Main body of a disposable, clear hemostasis valve Y connector; 500,000 a year. Heights run up the main axis from the floor of the swivel hub's socket.

- Hub: socket 5.41 mm wide at 0, 5.57 at 7.0, mouth at 7.4; its passage is 3.51 mm at the floor. The joint is permanent and carries 52 N.
- Gland: silicone plug, Ø6.4 × 4.6 mm, hole 3.4, flat foot Ø5.2 at 41.0. A Ø6.25 washer presses it with about 120 N.
- Cap: Ø17, inside thread 9.4/8.6 mm, pitch 0.8, right hand. Its lower edge comes down to 44.1 and its ceiling must stop at 50.4.
- Side port: female luer lock, ISO 80369-7, for stopcocks with 12 mm collars. Allow a 10 N side push.
- Main passage at least 3.3 mm, without ledges.
- 3.3 bar; blood, saline, contrast medium, ethylene oxide.
- At most 40 mm wide with the cap on.

The body has to be clear, bondable and cheap in large numbers, so it is injection moulded in polycarbonate, parted in the plane of the Y. Thread and luer lugs then lie in the mould's halves.

One pin for the main bore would be 41 mm long and could bend. Two meet at a 3.35 mm waist, and the bore widens both ways from there.

The stem is 0.03 mm tight in the socket, for a solvent bond. The cup is 6.3 mm at its foot, slightly tight on the gland, which stands on a flat shoulder. Its rim, at 50.4, stops the cap.

At 40° and 36.5 mm long, the branch keeps a stopcock's collar about 8 mm from the cap, and the width is 34.5 mm. A 10 N push would put about 28 MPa in the bare branch's root. The 1.2 mm web, with its beaded edge, cuts this to about 12 MPa in the plane of the Y. Round pads on the front ribs take the ejectors.

The part in CadQuery (millimetres):

```python
"""Y body. The floor of the hub's socket, from which the brief counts heights, is at Z = 16.2 here."""

from math import ceil, cos, radians, sin, tan
import cadquery as cq

DRAFT, PIN_DRAFT = 0.6, 0.25  # degrees; the second on the polished pins of the main bore
PASSAGE_D = 3.35  # clears 10 Fr
LUER_TAPER = 0.06
LOCK_LEAD = 5.0
FEMALE_MOUTH_D, FEMALE_DEPTH = 4.29, 7.7
PORT_D, LUG_D = 6.5, 7.78
PORT_RIM_D = 6.7  # kept within the standard's 6.73
LUG_BELOW, LUG_SWEEP = 1.3, 110  # the lug's middle under the mouth; degrees
LUG_FADE_W, LUG_FADE_H = 7.2, 6.6  # the wedge that runs its ends out
LUER_CREST_W, LUER_FLANK = 0.4, 25
BOSS_TOP = 23.6
STEM_D = 5.6
STEM_Z = 16.2
SHOULDER_D, SHOULDER_Z, SHOULDER_TOP = 6.2, BOSS_TOP + 0.1, 24.9
TUBE_D, LAND_ACROSS, LAND_W, LAND_Z, LAND_TOP = 6.4, 6.8, 2.8, 26.8, 54.6
WAIST_Z = 35  # the bore is narrowest where its two core pins meet
CUP_D, CUP_Z = 8.4, 56.5
CUP_BORE = 6.3
SEAT_D, SEAT_Z, SEAT_TOP = 5.2, 57.2, 57.8  # a flat shoulder keeps the gland's foot out of the throat
THREAD_D, THREAD_PITCH, THREAD_Z, THREAD_FLANK = 9.2, 0.8, 59.2, 30
CUP_CREST_W = THREAD_PITCH / 8
FORK_Z, BRANCH_ANGLE, BRANCH_L = 30.3, 40, 36.5
BRANCH_D, BRANCH_ACROSS, BRANCH_LAND_W, BRANCH_LAND_L = 4.8, 5.2, 2.0, 24.8
BRANCH_BORE = 2.2  # at the fork
PORT_L, PORT_CONE_L = 7.9, 1.5
WEB_R, WEB_X, WEB_Z = 12, -12, 62.9  # its upper edge is an arc about this centre
BEAD_W, BLEND_R, BLEND_ANGLE = 1.3, 3, 36  # from the arc's lowest point the bead curves up into the branch
PAD_D, PAD_ZS, BRANCH_PAD_D, BRANCH_PAD_LS = 3.1, (30.3, 53), 2.3, (16, 23.5)  # round pads for the ejectors
PAD_H = 0.05
WEB_T, BEAD_T = 1.2, 2.2
CAP_CEILING = 68.8
SHUT_TRAVEL = 2.2
CUP_TOP = CAP_CEILING - SHUT_TRAVEL  # the stop: the cap's ceiling lands on this rim with half the gland's height left
BRANCH_WAY = cq.Vector(-sin(radians(BRANCH_ANGLE)), 0, cos(radians(BRANCH_ANGLE)))
FORK = cq.Plane(origin=(0, 0, FORK_Z), xDir=(BRANCH_WAY.z, 0, -BRANCH_WAY.x), normal=BRANCH_WAY)


def on_fork(solid):
    """Move a solid from the origin to the fork, with its Z along the branch."""
    return solid.newObject([shape.moved(cq.Location(FORK)) for shape in solid.vals()])


def drafted(length, draft=DRAFT):
    """What the draft adds to a diameter over a length."""
    return 2 * length * tan(radians(draft))


def turned(*outline, rounds=None):
    """A solid of revolution about Z from (diameter, height) corners; rounds gives a radius by corner number."""
    corners = [(d / 2, z) for d, z in outline]
    section = cq.Sketch().polygon([*corners, corners[0]])
    for corner, radius in (rounds or {}).items():
        x, z = corners[corner]
        section = section.vertices(cq.selectors.NearestToPointSelector((x, z, 0))).fillet(radius).reset()
    return cq.Workplane("XZ").placeSketch(section).revolve(360, (0, 0, 0), (0, 1, 0))


def rounded_rect(width, height, radius):
    return cq.Sketch().rect(width, height).vertices().fillet(radius).reset()


def ridge(root_d, crest_d, crest_w, flank, lead, degrees=360):
    """A right-hand thread's ridge, from +X at z = 0, with its foot sunk a little into the wall."""
    crest = crest_d / 2
    foot = root_d / 2 + (0.05 if root_d > crest_d else -0.05)
    foot_w = crest_w + 2 * abs(crest - foot) * tan(radians(flank))
    helix = cq.Wire.makeHelix(lead, lead * degrees / 360, crest)
    return (
        cq.Workplane("XZ")
        .polyline([(foot, -foot_w / 2), (crest, -crest_w / 2), (crest, crest_w / 2), (foot, foot_w / 2)])
        .close()
        .sweep(helix, isFrenet=True)
    )


def thread(turn, lead, first, envelope):
    """Turns of a ridge from the height first up through an envelope, which runs them out."""
    count = ceil((envelope.val().BoundingBox().zmax - first) / lead)
    turns = [turn.translate((0, 0, first + k * lead)).intersect(envelope) for k in range(count)]
    return turn.newObject([solid for cut in turns for solid in cut.solids().vals()])


def main_bore(z):
    """The diameter of the body's main bore at a height."""
    return PASSAGE_D + drafted(abs(z - WAIST_Z), PIN_DRAFT)


def lower_bore():
    return turned((0, STEM_Z), (main_bore(STEM_Z) + 0.2, STEM_Z), (main_bore(STEM_Z), STEM_Z + 0.2), (PASSAGE_D, WAIST_Z), (0, WAIST_Z))


def upper_bore():
    """Main bore, gland seat with its rounded throat, and cup."""
    mouth = CUP_BORE + drafted(CUP_TOP - SEAT_TOP)
    return turned((0, WAIST_Z), (PASSAGE_D, WAIST_Z), (main_bore(SEAT_Z), SEAT_Z), (SEAT_D, SEAT_Z), (CUP_BORE, SEAT_TOP),
                  (mouth, CUP_TOP - 0.4), (mouth + 0.3, CUP_TOP), (0, CUP_TOP), rounds={2: 0.3, 3: 0.2, 4: 0.2})


def branch_bore():
    """Branch passage and female luer cone."""
    floor = BRANCH_L - FEMALE_DEPTH
    return on_fork(turned((0, 0), (BRANCH_BORE, 0), (BRANCH_BORE + drafted(floor), floor),
                          (FEMALE_MOUTH_D - LUER_TAPER * FEMALE_DEPTH, floor), (FEMALE_MOUTH_D, BRANCH_L), (0, BRANCH_L)))


def web():
    """The plate between the arms, with a bead along its upper edge."""
    first, last = -40, -95  # degrees, clockwise along the arc
    blend_last = last - BLEND_ANGLE

    def polar(x, z, radius, angle):
        return x + radius * cos(radians(angle)), z + radius * sin(radians(angle))

    def arc(angle):
        return polar(WEB_X, WEB_Z, WEB_R + BEAD_W / 2, angle)

    def blend(angle):
        return polar(*polar(WEB_X, WEB_Z, WEB_R - BLEND_R, last), BLEND_R + BEAD_W / 2, angle)

    def middle():
        return (
            cq.Workplane("XZ")
            .moveTo(*arc(first))
            .threePointArc(arc((first + last) / 2), arc(last))
            .threePointArc(blend((last + blend_last) / 2), blend(blend_last))
            .polarLine(2, blend_last - 90)
        )

    x, z = arc(first)
    start = cq.Plane(origin=(x, 0, z), xDir=(0, 1, 0), normal=(sin(radians(first)), 0, -cos(radians(first))))
    bead = cq.Workplane(start).placeSketch(rounded_rect(BEAD_T, BEAD_W, 0.5)).sweep(middle().wire().val())
    plate = middle().lineTo(0, FORK_Z).close().extrude(WEB_T / 2, both=True)
    return bead.union(plate)


def luer_lug():
    """A short length of lock thread on +Y, which fades into the port at both ends."""
    wedge = (
        cq.Workplane("XY")
        .polyline([(-LUG_FADE_W / 2, 0), (LUG_FADE_W / 2, 0), (0, LUG_FADE_H)])
        .close()
        .extrude(LOCK_LEAD, both=True)
    )
    return (
        ridge(PORT_D, LUG_D, LUER_CREST_W, LUER_FLANK, LOCK_LEAD, LUG_SWEEP)
        .rotate((0, 0, 0), (0, 0, 1), 90 - LUG_SWEEP / 2)
        .translate((0, 0, -LOCK_LEAD * LUG_SWEEP / 720))
        .intersect(wedge)
    )


port_z = BRANCH_L - PORT_L
run_out = turned((0, THREAD_Z), (CUP_D - 0.2, THREAD_Z), (THREAD_D + 0.2, THREAD_Z + 0.4),
                 (THREAD_D + 0.2, CUP_TOP - 0.6), (CUP_D - 0.2, CUP_TOP), (0, CUP_TOP))
cup_thread = thread(ridge(CUP_D, THREAD_D, CUP_CREST_W, THREAD_FLANK, THREAD_PITCH), THREAD_PITCH, THREAD_Z, run_out)
lugs = [on_fork(luer_lug().rotate((0, 0, 0), (0, 0, 1), angle).translate((0, 0, BRANCH_L - LUG_BELOW))) for angle in (0, 180)]
plate, bores = web(), [lower_bore(), upper_bore(), branch_bore()]

# Stem, main tube and gland cup
body = turned((0, STEM_Z), (STEM_D - drafted(SHOULDER_Z - STEM_Z), STEM_Z), (STEM_D, SHOULDER_Z), (SHOULDER_D, SHOULDER_Z),
              (SHOULDER_D, SHOULDER_TOP), (TUBE_D, SHOULDER_TOP), (TUBE_D, CUP_Z), (CUP_D, CUP_Z + 1),
              (CUP_D, CUP_TOP), (0, CUP_TOP), rounds={1: 0.25, 2: 0.15, 6: 0.5, 7: 0.3})
# Branch and side port
body = body.union(on_fork(
    turned((0, 0), (BRANCH_D, 0), (BRANCH_D, port_z - PORT_CONE_L), (PORT_D, port_z), (PORT_D, BRANCH_L - 0.6),
           (PORT_RIM_D, BRANCH_L - 0.4), (PORT_RIM_D, BRANCH_L), (0, BRANCH_L), rounds={2: 0.5, 3: 0.8})))
# Four flat ribs along each tube, and the ejector pads on the front ones
for plane, across, width, length in ((cq.Plane.XY((0, 0, LAND_Z)), LAND_ACROSS, LAND_W, LAND_TOP - LAND_Z),
                                     (FORK, BRANCH_ACROSS, BRANCH_LAND_W, BRANCH_LAND_L)):
    ribs = cq.Workplane(plane).placeSketch(rounded_rect(across, width, 0.3)).extrude(length)
    ribs = ribs.union(cq.Workplane(plane).placeSketch(rounded_rect(width, across, 0.3)).extrude(length))
    body = body.union(ribs)
for plane, across, pad_d, places in ((cq.Plane.XY(), LAND_ACROSS, PAD_D, PAD_ZS), (FORK, BRANCH_ACROSS, BRANCH_PAD_D, BRANCH_PAD_LS)):
    centres = [plane.origin + plane.zDir * place for place in places]
    pads = cq.Workplane("XZ").pushPoints([(p.x, p.z) for p in centres]).circle(pad_d / 2).extrude(across / 2 + PAD_H)
    body = body.union(pads)
body = body.union(plate.add(lugs[0]).add(lugs[1]).add(cup_thread))
for bore in bores:
    body = body.cut(bore)

result = body
```
